- The part stands on a quadcopter's top plate, right of the middle. It anchors the bolts that hold the body together, and its outline shows from afar which end is the nose.
- Datum: the plate's upper face is z = 0; x = 0 lies midway between front and rear rotors, nose to -x; y = 0 is the craft's middle line.
- Two M3 bolts come up through the plate at x = -85 and x = -31, y = 22.5, and end 5 mm above it. A short M3 screw at x = -76.5 ends 4 mm above it. The plate's holes are 3.4 mm.
- The front bolt pulls down with up to about 30 N in flight, when one motor pulls alone, besides its tightening.
- Propeller blades sweep past at y = 39.5 and beyond, from z = 15 upwards.
- Outdoors, -20 to +40 °C. Pupils assemble it once.
- Yearly need: 200.

Three threads and a tall, light outline are wanted, 200 times a year, so I print it in PETG. Everything grows from one flat inner side, on which it lies in the printer.

The threads are brass inserts, 4 mm long, melted in from below. A bolt then draws its insert against the plate, whose 3.4 mm hole is smaller than the insert. The tightening force does not pull on the plastic.

A sill 5 mm high gives the inserts their depth, and a flange 7.2 mm wide steadies the arch on the plate. At y = 26.2 it ends 13 mm short of the blades.

Above the sill, a bow rises to 27 mm over the front half and slopes down to the rear, so the side view is not symmetrical. It is a truss: a rib 3.5 mm thick and two webs 2.5 mm wide, open between them to save weight.

The part in build123d (millimetres):

```python
"""Right arch."""

import math
from functools import cache
from build123d import *

MOTOR_X = 85
M3_CLEAR = 3.2
INSERT_D = 4
SHORT_INSERT = 4
MOUTH = 0.3  # lead-in of the holes for inserts
ARCH_Y, ARCH_SCREW_X, BODY_BOLT_X = 22.5, -76.5, -31  # the line of the inserts, and the x of two of them; the third is at -MOTOR_X, in line with the front rotors
ARCH_INSERTS = (-MOTOR_X, ARCH_SCREW_X, BODY_BOLT_X)
ARCH_IN, RIB_T, RIB_DEPTH, WEB_W, SILL_H, FLANGE_W, FLANGE_H, ARCH_BOSS_D = 19, 3.5, 3, 2.5, 5, 7.2, 3, 7
ARCH_BOW = [(-96.5, 3), (-87.5, 14), (-72.5, 22), (-52.5, 26), (-35.5, 27), (-26, 25.3)]  # x, height
ARCH_END, ARCH_NODE, WEB_TOPS, ARCH_NOTCH, ARCH_EDGE_R, ARCH_END_R = (21, 5), (-47, 3.5), [(-68, 21), (-33, 25)], (6, 2.4), 1, 3


@cache
def make_right_arch():
    """Built in place along x and y; its sill lies on z = 0."""
    inner = Plane.XZ.offset(-ARCH_IN)
    with BuildPart() as arch:
        with BuildSketch(inner) as profile:
            with BuildLine():
                Spline(ARCH_BOW)
                Polyline(ARCH_BOW[-1], ARCH_END, (ARCH_END[0], 0), (ARCH_BOW[0][0], 0), ARCH_BOW[0])
            make_face()
            fillet(profile.vertices().sort_by_distance((*ARCH_END, 0))[0], ARCH_END_R)
        extrude(amount=-RIB_T)
        fillet([e for e in arch.faces().sort_by(Axis.Y)[-1].edges() if e.center().Z > ARCH_END[1]], ARCH_EDGE_R)
        with BuildSketch(inner) as windows:
            add(offset(profile.sketch_local, -RIB_DEPTH, mode=Mode.PRIVATE))
            Rectangle(300, 2 * SILL_H, mode=Mode.SUBTRACT)
            for x, z in WEB_TOPS:
                with Locations(ARCH_NODE):
                    Rectangle(40, WEB_W, rotation=math.degrees(math.atan2(z - ARCH_NODE[1], x - ARCH_NODE[0])), align=(Align.MIN, Align.CENTER), mode=Mode.SUBTRACT)
        extrude(amount=-RIB_T, mode=Mode.SUBTRACT)
        with BuildSketch(Plane.YZ.offset(ARCH_BOW[0][0])) as flange:
            with Locations((ARCH_IN, 0)):
                Rectangle(FLANGE_W, FLANGE_H, align=(Align.MIN, Align.MIN))
            fillet(flange.vertices().group_by(Axis.X)[-1].sort_by(Axis.Y)[-1], 1.2)
        extrude(amount=ARCH_END[0] - ARCH_BOW[0][0])
        with BuildSketch():
            with Locations(((ARCH_SCREW_X - MOTOR_X) / 2, ARCH_Y)):
                SlotCenterToCenter(ARCH_SCREW_X + MOTOR_X, ARCH_BOSS_D - 0.2)
            with Locations((BODY_BOLT_X, ARCH_Y)):
                Circle(ARCH_BOSS_D / 2 - 0.1)
        extrude(amount=SILL_H)
        with Locations(hanging([(x, ARCH_Y) for x in ARCH_INSERTS], 0)):
            CounterSinkHole(INSERT_D / 2, INSERT_D / 2 + MOUTH, SHORT_INSERT, 90)
            Hole(M3_CLEAR / 2, SILL_H)
        with Locations(Location((ARCH_NOTCH[0], ARCH_IN + FLANGE_W, 0.6), (-90, 0, 0))):
            Hole(ARCH_NOTCH[1] / 2, 3)
    return arch.part


def hanging(points, z):
    return [Location((x, y, z), (180, 0, 0)) for x, y in points]


result = make_right_arch()
```
